A tracked vehicle's hull hangs between two track frames. This member ties both frames together through the hull.

Requirements, with x from the vehicle's centreline:
1. Reach from one joint plate to the other. Their faces are at x = ±359 mm, and each is 54 mm wide and 60 mm high.
2. Pass straight through the hull's side walls, whose outer faces are at x = ±302 mm, and allow a watertight joint there.
3. Carry 1.5 kN upward at each wheel line, x = ±450 mm, with the vehicle standing. Jolts reach five times that.
4. Leave room on the joint plates for a weld all round.
5. Mud and water outside the hull.
6. 150 a year.

The load bends the member most where it enters the hull: 1.5 kN x 148 mm = 222 N m. A 40 x 40 x 2 square tube in S355 has a section modulus of about 3.5 cm³, so it sees 63 MPa standing and about 315 MPa in the worst jolt, under its yield of 355. A 30 mm tube of the same wall has under 2 cm³ and would yield.

On the 54 x 60 joint plates the 40 mm tube leaves 7 mm at the sides and 10 mm above and below for the weld.

It is sawn square to 718 mm and has no holes. One unbroken tube through both walls keeps the bending out of the thin hull sheet, and its plain outline is easy to seal-weld.

The part in CadQuery (millimetres):

```python
"""Crossmember, drawn along z: z = 0 is its end at x = -359, and z runs toward +x."""

import cadquery as cq

BEAM_X = 384
BEAM_W = 40
DOUBLER_T = 5
CROSS = 40
TUBE_WALL = 2
TUBE_R = 3

CROSS_L = 2 * (BEAM_X - DOUBLER_T) - BEAM_W
width = CROSS
height = CROSS
wall = TUBE_WALL
length = CROSS_L

bore = (
    cq.Workplane("XY")
    .rect(width - 2 * wall, height - 2 * wall)
    .extrude(length)
    .edges("|Z")
    .fillet(max(TUBE_R - wall, 0.5))
)

result = (
    cq.Workplane("XY")
    .rect(width, height)
    .extrude(length)
    .edges("|Z")
    .fillet(TUBE_R)
    .cut(bore)
)
```
